- Task: turn a feed shaft back and so lift a drill's spindle unit when the user lets go.
- The unit weighs about 7 kg and hangs on a 20 mm pinion radius, which is 1.4 N·m. Aim at about twice that at the top, to beat friction. Stay under 5 N·m at full stroke, because the user pulls against it.
- Full stroke turns the shaft 329 degrees.
- Shaft: 20 mm in diameter, with a lengthwise slot 3 mm wide whose floor is 6.5 mm from the axis. The slot's middle lies 2.65 mm to one side of the axis.
- Round the shaft is a fixed cup, 67 mm inside and 32 mm deep, with a 3 mm slot in its 1.2 mm wall, 29.5 mm long from the open rim. Before use it can be turned and locked in steps of 45 degrees.
- Oil mist, many strokes a day. 1,500 a year.

Nearly a full turn at a fairly even torque, in a flat round space, suits a spiral of strip. I choose spring steel 0.9 x 28 mm, which leaves 4 mm of the cup's depth free.

Nine turns make about 1,180 mm of strip. The rate is 206,000 x 28 x 0.9³ / 12 / 1,180 = 297 N·mm per radian. Winding the cup 12 steps, or 1.5 turns, gives 2.8 N·m at the top. The stroke adds 1.7, so it ends at 4.5 N·m. The stress there is 6 x 4,500 / (28 x 0.9²) = 1,190 MPa, which calls for hardening to 48 HRC.

The turns lie 2.2 mm apart, with 1.3 mm of air. The strip would lie solid on the shaft at about 12 turns, and 11.4 are used.

Each end is bent into a hook, one for the shaft's slot and one for the cup's. The strip is bent soft, then hardened in oil, tempered to 48 HRC and blackened.

The part in FreeCAD (millimetres):

```python
"""Return spring."""

import math

import FreeCAD as App
import Part
from FreeCAD import Vector

SPRING_T, SPRING_W, SPRING_R, SPRING_STEP, SPRING_HALVES, HOOK_R = 0.9, 28, 11.5, 1.1, 18, 1.6
CUP_R = 33.5
CUP_T = 1.2
HOOK_FLOOR = 6.5
SPRING_RADII = [SPRING_R + k * SPRING_STEP for k in range(SPRING_HALVES)]
SPRING_OUT = SPRING_R + SPRING_HALVES * SPRING_STEP
SPRING_TIPS = ((HOOK_FLOOR + 0.3, -HOOK_R), (CUP_R + CUP_T + 1, HOOK_R))


def point(x, y):
    return Vector(x, y, -SPRING_W / 2)


def strip_side(d):
    """Edges of one side of the strip, d outwards from its middle line."""
    inner_r = HOOK_R + d
    outer_r = HOOK_R - d
    inner_mid = inner_r * math.sqrt(0.5)
    outer_mid = outer_r * math.sqrt(0.5)
    inner_x = SPRING_R - HOOK_R
    outer_x = SPRING_OUT + HOOK_R

    tip = point(SPRING_TIPS[0][0], -inner_r)
    bend = point(inner_x, -inner_r)
    end = point(SPRING_R + d, 0)
    edges = [
        Part.LineSegment(tip, bend).toShape(),
        Part.Arc(bend, point(inner_x + inner_mid, -inner_mid), end).toShape(),
    ]
    for k, r in enumerate(SPRING_RADII):
        center = k % 2 * SPRING_STEP
        side = 1 if k % 2 == 0 else -1
        start, end = end, point(center - side * (r + d), 0)
        edges.append(Part.Arc(start, point(center, side * (r + d)), end).toShape())

    bend = point(outer_x, outer_r)
    tip = point(SPRING_TIPS[1][0], outer_r)
    edges.append(Part.Arc(end, point(outer_x - outer_mid, outer_mid), bend).toShape())
    edges.append(Part.LineSegment(bend, tip).toShape())
    return edges


def strip_end(x, y):
    return Part.LineSegment(point(x, y - SPRING_T / 2), point(x, y + SPRING_T / 2)).toShape()


outline = Part.Wire(
    strip_side(SPRING_T / 2)
    + [strip_end(*SPRING_TIPS[1])]
    + strip_side(-SPRING_T / 2)[::-1]
    + [strip_end(*SPRING_TIPS[0])]
)
spring = Part.Face(outline).extrude(Vector(0, 0, SPRING_W))

result = spring
Part.show(result)
```
